A small wheel for the trailing caster of an indoor robot that drives at 0.25 m/s on hard floors and table tops.

- Turns on a fixed steel pin, 3.0 mm across, whose axis is 10.5 mm above the floor.
- Runs between two fork cheeks, 9.9 mm apart at their closest.
- Above it the fork leaves 14.2 mm from the pin's axis to the nearest part.
- The caster swivels under load each time the robot turns, and should do so with little resistance.
- Carries up to 16 N, the robot's whole weight, when a child tips it back.
- No lubrication; dust and hair on the floor.
- Yearly need: 20,000.

The pin's height sets the radius at 10.5 mm and the cheeks set the width. I take 9.5 mm, which leaves at least 0.2 mm on each side.

Acetal runs dry on a steel pin, so the roller needs no separate bearing. The bore is 3.2 mm. The pressure is 16 / (3 × 9.5) = 0.6 MPa, and the surface slides at 0.25 × 1.5 / 10.5 = 0.036 m/s, both low for the material.

The tread is crowned, 1.2 mm lower at its edges than in the middle. It therefore stands on a narrow patch, and scrubs less when the caster swivels than a flat tread would.

A solid roller this thick would sink as it cools and lose its roundness. I core it from both sides to a hub 7.2 mm across, a 2 mm web and a rim 3 mm thick at its middle. The two sides are alike, so it can go in either way round.

CAD program (CadQuery, mm):

```python
"""Caster roller."""

import cadquery as cq

ROLLER_R = 10.5
ROLLER_W = 9.5
ROLLER_PIN = 3

w, bore, rim = ROLLER_W / 2, ROLLER_PIN / 2 + 0.1, ROLLER_R - 3
side = [(bore, w - 0.3), (bore + 0.3, w), (3.6, w), (3.7, 1), (rim, 1), (rim + 0.1, w)]

roller = (
    cq.Workplane("XZ")
    .moveTo(ROLLER_R - 1.2, w)
    .threePointArc((ROLLER_R, 0), (ROLLER_R - 1.2, -w))
    .polyline([(x, -z) for x, z in reversed(side)] + side, includeCurrent=True)
    .close()
    .revolve(360, (0, 0), (0, 1))
)

result = roller
```
